Hair and floor dust must not reach the bronze bush above a robot vacuum's side brush. We need a seal for the gland just below that bush.

The gland is 14.9 mm across at its top and narrows to 14.6 mm at its floor, 1.3 mm down. The flat end of the bush closes it from above. It is moulded in an ABS cover, for which the bush's synthetic oil is safe. Through the middle runs an acetal collar of 11.86 mm, turning at 194 rpm in either direction. Under the gland, an open gap of about 0.3 mm surrounds the collar.

The drive has only 25 mN m at the brush, so keep the seal's drag below 2 mN m. It is laid in by hand before the bush is pressed home, and is never replaced. The yearly number is 400,000.

Low drag rules out a tight rubber lip, so I use a plain ring of soft wool felt, oiled. It wipes the collar in both directions and has no right way up, which suits laying it in by hand. A steel-rule die cuts it from sheet. The felt gets the same synthetic oil as the bush, since a wrong oil can crack the ABS round it.

The outside is 14.8 mm, so the ring drops into the gland's mouth and is wedged inward as it goes down. The 11.6 mm bore is 0.26 mm smaller than the collar, a press of 0.13 mm all round.

The felt is 1.5 mm thick in a 1.3 mm gland. The bush squeezes it by 13%, which closes the path over its faces and keeps it from turning with the collar. I estimate the drag at 1.5 mN m, to be tested with the oil in.

The part in CadQuery (millimetres):

```python
"""Hair seal."""

import cadquery as cq

SEAL_D = 14.8
SEAL_BORE = 11.6
SEAL_THICK = 1.5

seal = (
    cq.Workplane("XY")
    .circle(SEAL_D / 2)
    .circle(SEAL_BORE / 2)
    .extrude(SEAL_THICK)
)

result = seal
```
